A seam camera on a welding robot needs its end closed on one side. Datum: the corner of the case's end face where its mounting face meets its socket face; x runs away from the mounting face, y toward the window.

The end face measures 70 × 64 mm and has M3 threads at x 5 and 58, y 11 and 58. A 1 mm silicone gasket lies on it and seals the optics. Beyond it in x, a fan cover runs on to 88 mm. Beyond it in y, two window sheets run on to 68 mm. Cover both ends as well, so that the side looks like one face.

No fastener may stand out from the finished side. Spatter, dust and splashes. Three hundred a year.

One flat plate does all of it: 88 × 68 mm covers the case, the fan cover and the edges of the window sheets. I laser-cut it from 3 mm aluminium sheet, with corners rounded to 1.5 mm, and paint it black.

Four countersunk M3 screws press it on the gasket. The countersinks are 6.7 mm across and 1.7 mm deep, so the heads lie flush. At x = 5 mm they leave 1.6 mm of metal to the edge.

The screws stand 53 and 47 mm apart round the sealed room. Three millimetres of plate keeps the pressure even between them, where thin sheet would bow off the silicone. Apart from the four screw holes the plate is unbroken. Nothing else has to pass through it or fasten in it, and even a 10 × 4 mm slot beside the fan cover would break the one face that was asked for. If it reached y = 66 mm, its last 2 mm would also let spatter and splashes in at the end of the inner window sheet.

CAD program (FreeCAD, mm):

```python
"""Camera far side."""

import FreeCAD as App
import Part
from FreeCAD import Vector

CLEAR = {2: 2.4, 2.5: 2.9, 3: 3.4, 4: 4.5, 5: 5.5, 6: 6.6, 8: 9}
CONE_HEAD = {3: 6.72, 4: 8.96}  # ISO 10642
CAMERA_HEIGHT = 88
CAMERA_DEPTH = 64
CAMERA_SIDE = 3
VISOR = (128, 2)
VISOR_FRAME = 2
CAMERA_ROWS = (11, 58)
SIDE_SCREWS = (-5, -58)


def drills(mouths, d, depth, cone):
    """What drills and countersinks take away."""
    r = d / 2
    points = [(0, 1), (cone / 2, 1), (cone / 2, 0), (r, r - cone / 2), (r, -depth), (0, -depth), (0, 1)]
    profile = Part.Face(Part.makePolygon([Vector(x, 0, z) for x, z in points]))
    tool = profile.revolve(Vector(0, 0, 0), Vector(0, 0, 1), 360)
    return [tool.translated(mouth) for mouth in mouths]


def camera_side_holes():
    mouths = [Vector(-y, z, CAMERA_SIDE) for y in SIDE_SCREWS for z in CAMERA_ROWS]
    return drills(mouths, CLEAR[3], CAMERA_SIDE, CONE_HEAD[3])


def make_camera_side():
    plate = Part.makeBox(CAMERA_HEIGHT, CAMERA_DEPTH + VISOR[1] + VISOR_FRAME, CAMERA_SIDE)
    corners = [e for e in plate.Edges if abs(e.CenterOfMass.z - CAMERA_SIDE / 2) < 1e-6]
    plate = plate.makeFillet(1.5, corners)
    return plate.cut(camera_side_holes())


result = make_camera_side()
Part.show(result)
```
